The sheet lid over a scanner housing rests on four posts and comes off whenever the scanner's plugs are reached, so each post must take an M6 × 16 screw from above many times over. The housing's 5 mm steel floor, to which the post is welded, and the underside of the 3 mm lid are 47 mm apart, and a circle of 30 mm diameter is free round each post. The lid carries nothing but itself; 160 posts are needed a year.

This is a spacer with a thread in its top. Round bar needs only a saw cut and a tapped hole, and S235 welds to the floor without trouble.

The length is 47 mm, so that the lid bears on all four posts. The diameter is 16 mm: round the M6 thread that leaves 5 mm of wall, and it gives the lid a seat wider than the screw's head. It also leaves 7 mm all round within the free circle for the weld at the foot.

The screw passes the 3 mm lid and reaches 13 mm down. The thread is 16 mm deep, with the drill going 3 mm further for the tap, and it stays blind, well away from the weld.

CAD program (build123d, mm):

```python
"""Head pillar."""

from build123d import *

HEAD_H = 55
HEAD_T = 3
HEAD_FLOOR_T = 5
PILLAR_D, PILLAR_H, PILLAR_THREAD = 16, HEAD_H - HEAD_FLOOR_T - HEAD_T, 16
PITCH = {3: 0.5, 4: 0.7, 5: 0.8, 6: 1, 8: 1.25, 10: 1.5, 12: 1.75, 16: 2}
CUT = Mode.SUBTRACT
LOW = (Align.CENTER, Align.CENTER, Align.MIN)
DOWN = (0, 0, -1)


def facing(point, way, x_dir=None):
    """A place whose z points that way."""
    return Plane(point, x_dir=x_dir, z_dir=way).location


def boss(diameter, z0, z1, spots=((0, 0),), mode=Mode.ADD):
    with Locations(*[(x, y, z0) for x, y in spots]):
        Cylinder(diameter / 2, z1 - z0, align=LOW, mode=mode)


def stub(diameter, length, point, way, mode=Mode.ADD):
    with Locations(facing(point, way)):
        Cylinder(diameter / 2, length, align=LOW, mode=mode)


def tapped(size, depth, points, way):
    """Blind threads that run that way from the points, drilled three pitches deeper."""
    for point in points:
        stub(size, depth, point, way, CUT)
        stub(round(size - PITCH[size], 1), depth + 3 * PITCH[size], point, way, CUT)


with BuildPart() as pillar:
    boss(PILLAR_D, 0, PILLAR_H)
    tapped(6, PILLAR_THREAD, [(0, 0, PILLAR_H)], DOWN)

result = pillar.part
```
